Each leg of a transformer's core, 85 x 150 in section, carries a coil that is wound separately and then lowered over it. This part is the tube on which the coil is wound. It needs 2 mm of room all round the leg for packing that is driven in afterwards. The core's window is 240 high, with a 6 mm pad at each end. The first winding is copper foil, 210 wide, at 120 V against the earthed core; the hot spot reaches about 130 °C. The finished coil is varnished and cast in resin. 900 are needed a year.

The tube must insulate, keep its shape under the foil's tension and stand 130 °C for years. Resin-bonded glass cloth does all three, as long as a mandrel fills the bore while the coil is wound: the pull of the turns adds up, and would bow in empty walls 2 thick and about 150 long. Winding it on a rectangular mandrel gives a seamless tube, where a folded board would have a joint under the foil.

The bore is 89 x 154, which is the leg plus 2 on every side. The wall is 2 thick. Inside corners have a radius of 4 and outside corners 6, so the foil is not creased over a sharp edge.

The length is 240 − 2 × 6 = 228, so the pads hold the tube between the yokes. It reaches 9 beyond the foil at each end, which lengthens the surface path from the foil's edge to the core.

The part in build123d (millimetres):

```python
"""Coil former."""

from build123d import *

LEG_W = 85
STACK = 150
WINDOW_H = 240
PAD_T = 6
TUBE_H = WINDOW_H - 2 * PAD_T
WEDGE_T = 2
FORMER_T, FORMER_R = 2, 4


def coil_outline(out, bulge):
    """A rounded outline at the distance out from the leg; bulge would lengthen it toward +x, and is 0 for this tube."""
    with BuildSketch() as outline:
        with Locations((bulge / 2, 0)):
            RectangleRounded(STACK + 2 * out + bulge, LEG_W + 2 * out, FORMER_R + out - WEDGE_T)
    return outline.sketch


start = WEDGE_T
build = FORMER_T
bulge = 0
height = TUBE_H

with BuildPart() as layer:
    with BuildSketch():
        add(coil_outline(start + build, bulge))
        add(coil_outline(start, bulge), mode=Mode.SUBTRACT)
    extrude(amount=height / 2, both=True)

result = layer.part
```
